- A sheet hood of 304 stainless, 1.52 mm thick, covers a gas spring at the end of a machine. Part of the hood reaches out past the machine's rear side and is open toward the machine. This part closes that opening against coolant and chips.
- Datum: the machine's middle plane (y) and its foot (z), seen on the end face.
- Machine: its end face stops at y = 167. A lug in the same plane reaches further out, its top falling from (167, 155) to (295, 72).
- Hood, inside: upright at y = 167 down to z = 300, then sloping to (295.5, 76), then upright again.
- A fixed post, 47 mm across its corners, stands out of the lug at (255, 52).
- It stays with the hood when that is taken off.
- No load but splashes. Yearly need: 50.

The opening is flat, and so is the part: a plate inside the hood's edge that lies against the machine's end face. I make it of the same 1.52 mm 304 as the hood, so that it can be welded in and comes off with it. The gas spring runs from the post up across the plate's outer side, so it must be let down by its valve and taken out before the hood comes off.

Its outer edge follows the hood's inside, where the weld runs. Toward the machine it only has to overlap iron. I let the plate run 10 mm over the end face, to y = 157, and 9 to 11 mm below the lug's sloping top. Splashes then meet a lap and not an open gap, and small errors in the welded hood do no harm. Near the post the lower edge keeps about 7 mm clear of its corners.

It is cut by laser and brushed, with no bends.

The part in build123d (millimetres):

```python
"""Balance side. Closes the hood's tail above the machine's lug. The machine's end face is at x = -668."""

from build123d import *

AXIS_Z = 393.7
HALF_W = 167  # half the machine's width
SHEET = 1.52
BEND_R = 2
BASE_X = 668
PEDESTAL_Z = 155
LUG_Z = 72
HOOD_R = HALF_W + SHEET
BALANCE_Z = 148
TAIL_Y = 297
TAIL_TOP = 300
TAIL_KNEE = 76
TAIL_Z = 20
FLOOR_Y = (80, 230)
RIGHT = (1, 0, 0)


def outline(points, radius=0):
    with BuildSketch() as shape:
        Polygon(*points, align=None)
        if radius:
            fillet(shape.vertices(), radius)
    return shape.sketch


def along_x(shape, x0, x1, mode=Mode.ADD):
    """A sketch in (y, z), from x0 to x1."""
    extrude(Plane.YZ.offset(min(x0, x1)) * shape, abs(x1 - x0), dir=RIGHT, mode=mode)


def balance_outline(inset):
    """Arch with a tail over the gas spring; in (y, z)."""
    with BuildSketch() as shape:
        with BuildLine():
            ThreePointArc((HOOD_R, AXIS_Z), (0, AXIS_Z + HOOD_R), (-HOOD_R, AXIS_Z))
            Polyline((-HOOD_R, AXIS_Z), (-HOOD_R, BALANCE_Z), (FLOOR_Y[0], BALANCE_Z), (FLOOR_Y[1], TAIL_Z), (TAIL_Y, TAIL_Z),
                     (TAIL_Y, TAIL_KNEE), (HOOD_R, TAIL_TOP), (HOOD_R, AXIS_Z))
        make_face()
        corners = lambda *points: [shape.vertices().sort_by_distance(p)[0] for p in points]
        fillet(corners((FLOOR_Y[0], BALANCE_Z), (HOOD_R, TAIL_TOP)), BEND_R)
        fillet(corners((FLOOR_Y[1], TAIL_Z), (TAIL_Y, TAIL_KNEE)), BEND_R + SHEET)
        if inset:
            offset(amount=-inset, kind=Kind.INTERSECTION)
    return shape.sketch


lap = 10
with BuildPart() as side:
    with BuildSketch() as shape:
        add(balance_outline(SHEET))
        add(outline([(HALF_W - lap, PEDESTAL_Z - lap / 2), (TAIL_Y, LUG_Z - lap), (TAIL_Y, TAIL_TOP + lap), (HALF_W - lap, TAIL_TOP + lap)]),
            mode=Mode.INTERSECT)
    along_x(shape.sketch, -BASE_X - SHEET, -BASE_X)

result = side.part
```
